- Bolts to one end of a slot die's lower half and carries one of two hinges on which the 55 kg upper half swings open for cleaning.
- Datum, mm: x forward from the die's rear face, z up from its underside, y outward from its end face.
- End face (x/z): M8 threads at 19.5/29, 82.5/29, 93.5/39.5, 109/36.5; 6 mm dowels at 34/38, 70/38. Ahead of x 126.5 the face moves with the lip and must not be rubbed.
- Hinge axis 2/87: 8 mm pin in two bushes, 10 outside, 8 long.
- Upper half: its tongue fills y 8.1–25.9. Shoulders beside the tongue, at x 17.5 and up to z 102 when closed, must land on this part at 182°.
- Lock pin: 5 mm, entering the tongue from outside at 10.7/82.
- Room above: z 62 over x 17.5–67, falling to z 53 over x 84–141.
- Load: 270 N, 80 mm from the axis.
- Toluene and alcohols; 30 a year.

The tongue sets the thickness. An 18 mm slot gives it 0.1 mm a side, and an 8 mm cheek on each side takes the full length of a bush, so the plate is 34 mm thick.

The ear is rounded at 15 mm about the hinge axis, which clears the closed shoulders by 0.5 mm. Its rear side is straight, and the shoulders land there 15.5 mm below the axis. They press with 270 × 80 / 15.5 = 1.4 kN. Below that point the two cheeks, each 8 × 30 mm, bend at 270 × 80 / 2,400 = 9 MPa. Annealed 304 yields at about 200 MPa and stands the solvents, so a hardened steel would gain nothing. The plate is milled, then drilled and reamed.

Two dowels fix the hinge axis, since the M8 screws have 0.5 mm of play all round in their 9 mm holes. The inner face is cut back 0.2 mm ahead of x 126.5, clear of the moving lip. The top edge, at z 50, stays 3 mm below the upper half's plate. Only the outer cheek is drilled for the lock pin.

The model, in FreeCAD:

```python
"""Near lower plate. Outward from the die's end face is -y here."""

import FreeCAD as App
import Part
from FreeCAD import Vector
from math import cos, radians, sin, tan

TOP = 102
NEAR = -1
CLEAR = {4: 4.5, 5: 6, 6: 6.6, 8: 9, 10: 11, 12: 13.5}
COUNTERBORE = {4: 8, 5: 10, 6: 11, 8: 14, 12: 20}
INSERT_X = 140
INSERT_L = 26
LIP_X = INSERT_X + INSERT_L
NOTCH_X = 122
FOOT_X = 131
FLEX_X = (NOTCH_X + FOOT_X) / 2
SINK = 8.5
DOWEL_D = 6
DOWEL_L = 16
PLATE_DOWEL_OUT = 6
PLATE_T = 34
CHEEK = 8
EAR_R = 15
CLEVIS_Z = 54
PIVOT = PIVOT_X, PIVOT_Z = 2, TOP - EAR_R
EAR_X = PIVOT_X - EAR_R
BUSH_D = 10
LOCK_HOLE = 5.1
LOCK_R = 10
LOCK_ANGLE = -30
EAR_LOCK = (PIVOT_X + LOCK_R * cos(radians(LOCK_ANGLE)), PIVOT_Z + LOCK_R * sin(radians(LOCK_ANGLE)))
LOWER_PLATE = [(EAR_X, 38, 10), (5, 20, 10), (88, 20, 5), (97, 26, 10), (128, 26, 3), (143, 50, 1), (PIVOT_X + EAR_R, 50, 12),
               (PIVOT_X + EAR_R, TOP, EAR_R), (EAR_X, TOP, EAR_R)]
LOWER_SCREWS = [(19.5, 29), (82.5, 29), (93.5, 39.5), (109, 36.5)]
PLATE_DOWELS, FOOT_PLAY = [(34, 38), (70, 38)], 0.2  # the plate stands clear of the face that moves with the lip


def corner(before, at, after):
    """Start, middle and end of the arc that rounds a corner."""
    point, radius = Vector(at[0], 0, at[1]), at[2]
    a = (Vector(before[0], 0, before[1]) - point).normalize()
    b = (Vector(after[0], 0, after[1]) - point).normalize()
    half = a.getAngle(b) / 2
    middle = (a + b).normalize()
    return point + a * (radius / tan(half)), point + middle * (radius / sin(half) - radius), point + b * (radius / tan(half))


def outline(corners):
    arcs = [corner(corners[k - 2], corners[k - 1], corners[k]) for k in range(len(corners))]
    edges = []
    for arc, following in zip(arcs, arcs[1:] + arcs[:1]):
        edges.append(Part.Arc(*arc).toShape())
        if arc[2].distanceToPoint(following[0]) > 1e-6:
            edges.append(Part.LineSegment(arc[2], following[0]).toShape())
    return Part.Face(Part.Wire(edges))


def drill(places, direction, diameter, depth):
    return [Part.makeCylinder(diameter / 2, depth, Vector(*place), Vector(*direction)) for place in places]


def on_plate(points, side, out=PLATE_T):
    """Places on an end plate, whose inner face is y = 0, and the direction toward the die."""
    return [(x, side * out, z) for x, z in points], (0, -side, 0)


side = NEAR

plate = outline(LOWER_PLATE).extrude(Vector(0, side * PLATE_T, 0))

clevis_t = PLATE_T - 2 * CHEEK
cuts = [
    Part.makeBox(4 * EAR_R, clevis_t, TOP, Vector(PIVOT_X - 2 * EAR_R, side * PLATE_T / 2 - clevis_t / 2, CLEVIS_Z)),
    Part.makeBox(LIP_X - FLEX_X, 2 * FOOT_PLAY, TOP, Vector(FLEX_X, -FOOT_PLAY, 0)),
]
cuts += drill(*on_plate([PIVOT], side), BUSH_D, PLATE_T)
cuts += drill(*on_plate([EAR_LOCK], side), LOCK_HOLE, PLATE_T / 2)
cuts += drill(*on_plate(PLATE_DOWELS, -side, 0), DOWEL_D, DOWEL_L - PLATE_DOWEL_OUT)
cuts += drill(*on_plate(LOWER_SCREWS, side), CLEAR[8], PLATE_T)
cuts += drill(*on_plate(LOWER_SCREWS, side), COUNTERBORE[8], SINK)
for tool in cuts:
    plate = plate.cut(tool)

result = plate.removeSplitter()
Part.show(result)
```
